This slide carries a syringe, its plunger drive and a needle guide up and down in an autosampler's head; 400 a year. Places are from its lower end, the needle's axis and the rail block's face. The block, with four M3 threads at 20 x 20 mm, is centred 17 mm left and 205 mm up. A belt anchor takes M3 screws 19.7 mm right, 196 and 214 mm up. The syringe holder, 38 x 87 mm, seats 17 mm ahead from the lower end up, on 2 mm pins and two 10 mm magnets. The 5 mm lead screw runs 10.5 mm ahead; its motor plate sits 232 mm up. The plunger's drive block, guided over 13.8 mm, travels between 87.5 and 174 mm up and must stop there. Behind, rod bearings at 16 and 60 mm up, 8 mm high, reach 31.5 mm left. The needle guide's elastic return cord runs up through them, 28 mm left, to a lug that reaches 31 mm left and travels between 68 and 123.5 mm up. The motor plate takes two M3 screws, 20 mm left and right and 8 mm ahead. In front, a circuit board takes M3 screws 18 mm left, 187 mm up and 10 mm right, 225 mm up; a lock solenoid's 3 mm pin passes through 19.5 mm left, 113.5 mm up, with two M2.5 screws 14 mm below it, 4 mm to either side. At the back, M3 screws hold a Hall sensor 53 mm up, a contact switch 1.5 mm right, 81 mm up, and the balancing spring's cord 28.2 mm right, 190 mm up. The sensors' leads pass through an 8 mm hole 16 mm right, 166 mm up. The head is 72 mm wide inside. Plunger (60 N) and needle (15 N) push 28 mm ahead. A spring balances the slide, so mass counts.

The rail block sits high and the syringe low, 17 mm further forward. So the piece is thick only where it is bolted: a boss 17 mm deep and 52 mm high at the top, and a 5 mm web below it. It is milled from 6061 plate from both sides.

Flanges 2.5 mm thick stiffen the front edges. The back keeps its flange on the right only, 2.5 mm thick below 75 mm and 7.5 mm above; on the left it is open, because the rod bearings reach out there, and above them the return cord and its lug. Below 75 mm the slide narrows from 66 to 50 mm.

The plunger's 60 N acts about 13.5 mm ahead of the web's middle, 0.8 N m. Beside two of the 11 mm lightening holes, 28 x 5 mm of web remains: 7 MPa, flanges ignored.

A slot 14 mm wide, from 86 to 174 mm up, guides the drive block, and its upper end is the plunger's stop. Above it a channel 6.5 mm wide takes the lead screw into the boss. Screw heads for block and anchor are sunk 4 mm into the front.

The model, in CadQuery:

```python
"""Z slide. x runs right from the needle's axis and z up from the lower end; the rail block's face lies at y = -18, and ahead is -y."""

import math
import cadquery as cq

PITCH = {2: 0.4, 2.5: 0.45, 3: 0.5, 4: 0.7, 5: 0.8, 6: 1, 10: 1}  # ISO metric; M10 is fine
CORE = {2: 1.6, 2.5: 2.05, 3: 2.5, 4: 3.3, 5: 4.2, 6: 5, 10: 9}
CLEAR = {2: 2.4, 2.5: 2.9, 3: 3.4, 4: 4.5, 5: 5.5, 6: 6.6}
SUNK = 2.24  # ISO 10642: head diameter over thread diameter
GUIDE_STROKE = 47
BELT_PITCH = 2
PULLEY_TEETH = 20
PULLEY_R = PULLEY_TEETH * BELT_PITCH / (2 * math.pi)
BELT_BACK = PULLEY_R + 0.38
ANCHOR_T = 8
ANCHOR_SCREWS = (-9, 9)
CHASSIS_T = 5
RAIL_X = -17
RAIL_H = 13
BLOCK_HOLES = 20
Z_BELT_X = 9
SPRING_X = 28.2
SPRING_PIN = 190
SLIDE_Y = (-35, -30)
SLIDE_H = 232
SLIDE_W = 66
SLIDE_NECK = 50
SLIDE_STEP = 75
FLANGE_Y, FLANGE_T, BOSS_Y, BOSS_Z, BLOCK_Z = (-41, -20), 2.5, -(CHASSIS_T + RAIL_H), 180, 205
SCREW_Y = -28.5
SCREW_D = 5
SLOT_W = 14
SLOT_Z = (86, 174)
SHELF_SCREWS = [(-20, -26), (20, -26)]
BEARING_Z = (16, 60)
BEARING_H = 8
BEARING_SCREWS = (-11, 11)
LUG_Z = BEARING_Z[1] + BEARING_H + GUIDE_STROKE
LOCK_X = -19.5
LOCK_Z = LUG_Z - 1.5
LOCK_SCREWS = [(-4, -14), (4, -14)]
OPTION_SCREWS = [(-13, 128), (27.5, 108)]  # for the tube clips of an optional wash kit
MAGNET_D, MAGNET_Z, HOLDER_PINS, LIGHTENING = 10, (10, 72), [(-14, 83), (14, 83), (-11, 3), (11, 3)], [(-11, 31), (11, 31), (0, 41)]
SENSOR_Z, CONTACT, SENSOR_WAY = 53, (1.5, 81), (16, 166)
SLIDE_BOARD_SCREWS = [(-18, 187), (10, 225)]


def about(size, middle=0):
    return (middle - size / 2, middle + size / 2)


def square(pitch, u=0, v=0):
    return [(a, b) for a in about(pitch, u) for b in about(pitch, v)]


def outline(y, depth, *corners):
    """A polygon in x and z, extruded ahead from y; a third number rounds that corner."""
    body = cq.Workplane("XZ", origin=(0, y, 0)).polyline([c[:2] for c in corners]).close().extrude(depth)
    for u, v, r in (c for c in corners if len(c) == 3):
        body = body.edges(cq.selectors.NearestToPointSelector((u, y - depth / 2, v))).fillet(r)
    return body


def tap(places, d, depth):
    """Blind threads, drilled two pitches deeper."""
    return places.cboreHole(CORE[d], d, depth, depth + 2 * PITCH[d])


BLOCK_SCREWS = square(BLOCK_HOLES, RAIL_X, BLOCK_Z)
Z_ANCHOR_SCREWS = [(Z_BELT_X + BELT_BACK + ANCHOR_T / 2, BLOCK_Z + z) for z in ANCHOR_SCREWS]

(face, back), w, n = SLIDE_Y, SLIDE_W / 2, SLIDE_NECK / 2
front = cq.Workplane("XZ", origin=(0, face, 0))

slide = outline(
    BOSS_Y, BOSS_Y - FLANGE_Y[0],
    (-n, 0), (n, 0), (n, SLIDE_STEP, 4.5), (w, SLIDE_STEP),
    (w, SLIDE_H), (-w, SLIDE_H), (-w, SLIDE_STEP), (-n, SLIDE_STEP, 4.5),
)

# the front, between two flanges
right = [
    (n - FLANGE_T, -10),
    (n - FLANGE_T, SLIDE_STEP + FLANGE_T + 2),
    (w - FLANGE_T, SLIDE_STEP + FLANGE_T + 2, 4.5),
    (w - FLANGE_T, SLIDE_H + 10),
]
slide = slide.cut(outline(face, face - FLANGE_Y[0], *right, *[(-x, *rest) for x, *rest in reversed(right)]))

# the back, open to the left for the rod bearings and the return cord
slide = slide.cut(
    outline(
        BOSS_Y, BOSS_Y - back,
        (-w - 10, -10),
        (n - FLANGE_T, -10),
        (n - FLANGE_T, SLIDE_STEP + FLANGE_T + 2),
        (w - FLANGE_T - 5, SLIDE_STEP + FLANGE_T + 2, 2.5),
        (w - FLANGE_T - 5, BOSS_Z, 4.5),
        (-w - 10, BOSS_Z),
    )
)

slot = (
    cq.Workplane("XZ", origin=(0, face, sum(SLOT_Z) / 2))
    .rect(SLOT_W, SLOT_Z[1] - SLOT_Z[0])
    .extrude(face - back)
    .edges("|Y")
    .fillet(1.6)
)
screw_way = (  # way for the lead screw
    cq.Workplane("XZ", origin=(0, face, (SLOT_Z[1] - 5 + SLIDE_H) / 2))
    .rect(SCREW_D + 1.5, SLIDE_H - SLOT_Z[1] + 5)
    .extrude(face - SCREW_Y - 4)
)
slide = slide.cut(slot).cut(screw_way)

slide = (
    slide.copyWorkplane(front)
    .pushPoints([(0, z) for z in MAGNET_Z]).hole(MAGNET_D + 0.1, 3)
    .pushPoints(LIGHTENING).hole(11, 5)
    .pushPoints(HOLDER_PINS).hole(2, 5)
    .pushPoints([SENSOR_WAY]).hole(8, 5)
    # countersinks for ISO 10642 heads
    .pushPoints([(x, z + BEARING_H / 2) for x in BEARING_SCREWS for z in BEARING_Z])
    .cskHole(CLEAR[3], SUNK * 3, 90, 5)
    .pushPoints([(LOCK_X, LOCK_Z)]).hole(3.4, 5)
    .pushPoints([(LOCK_X + x, LOCK_Z + z) for x, z in LOCK_SCREWS]).hole(2.5, 5)
    .pushPoints([(0, SENSOR_Z), CONTACT]).hole(3, 5)
    .pushPoints(BLOCK_SCREWS + Z_ANCHOR_SCREWS).cboreHole(CLEAR[3], 6, 4, BOSS_Y - face)
)
slide = tap(slide.copyWorkplane(front).pushPoints(OPTION_SCREWS), 2.5, 5)
slide = tap(slide.copyWorkplane(front).pushPoints(SLIDE_BOARD_SCREWS), 3, 7)
slide = tap(slide.copyWorkplane(cq.Workplane("ZX", origin=(0, BOSS_Y, 0))).pushPoints([(SPRING_PIN, SPRING_X)]), 3, 6)
slide = tap(slide.copyWorkplane(cq.Workplane("XY", origin=(0, 0, SLIDE_H))).pushPoints(SHELF_SCREWS), 3, 7)

result = slide
```
